64 of these guide bushes are needed a year, 16 for each stamping die. Each guides a round lifter that raises the edge of a steel strip between press strokes, 30 times a minute, in oil.

The lifter's stem is 24.96 mm in diameter. Its head, 29 mm across, is below the bush, and a spring holds it up against the bush's lower end with 34 N. The strip's edge also nudges the lifter sideways.

The bush sits in a plain 34 mm bore through a die plate 45 mm thick. The backing plate underneath has a 32 mm opening for the head. A flanged M6 screw stands in the die plate, 22 mm from the bush's axis; its flange is 13.6 mm across, with the underside 6 mm below the plate's face. The bush must stay below that face. Lifter and bush must both come out upwards, without lifting the plate.

The bush is what lets the lifter out upwards. Once it is removed, the 29 mm head passes through the 34 mm bore in the plate. A lifter running directly in the plate would be trapped by its head.

So the bush is a slip fit, 33.96 mm outside. It steps in to 30 mm at a height of 39 mm, where the screw's flange holds it down against the lifter's spring. The wall is about 4.5 mm in the body and 2.5 mm in the neck.

The bore is 25 mm over almost the whole 44.8 mm length. With 0.04 mm of play this long guide keeps the lifter upright when the strip pushes on it. The lower end is the lifter's stop: a 0.5 mm chamfer in the bore leaves a flat ring 1.5 mm wide under the head. The top ends 0.2 mm below the die face.

O1 tool steel is turned, hardened to 60 HRC for the sliding and the repeated stops, and ground inside and out.

The model, in build123d:

```python
"""Lifter bush."""

from build123d import *

PLAY = 0.04  # running and slip fits, on the diameter
DIE_T = 45
BUSH_H = DIE_T - 0.2
LIFTER_D = 25
LIFTER_BUSH_D = 34
KEEPER_STEP = 2
KEEPER_DEPTH = 6


def turned(*profile):
    """A piece revolved about z from the corners (diameter, z) of its section."""
    with BuildPart() as piece:
        with BuildSketch(Plane.XZ):
            Polygon(*[(d / 2, z) for d, z in profile], align=None)
        revolve(axis=Axis.Z)
    return piece.part


def lead_in(d):
    """The corners of a 15 degree lead-in at z = 0."""
    return [(d - 1.6, 0), (d, 3)]


def kept(d):
    """The outside of a slip-fit bush, with the step that its keeper screw bears on."""
    step, neck = DIE_T - KEEPER_DEPTH, d - 2 * KEEPER_STEP
    return [*lead_in(d - PLAY), (d - PLAY, step), (neck, step), (neck, BUSH_H)]


result = turned((LIFTER_D, 0.5), (LIFTER_D + 1, 0), *kept(LIFTER_BUSH_D), (LIFTER_D, BUSH_H))
```
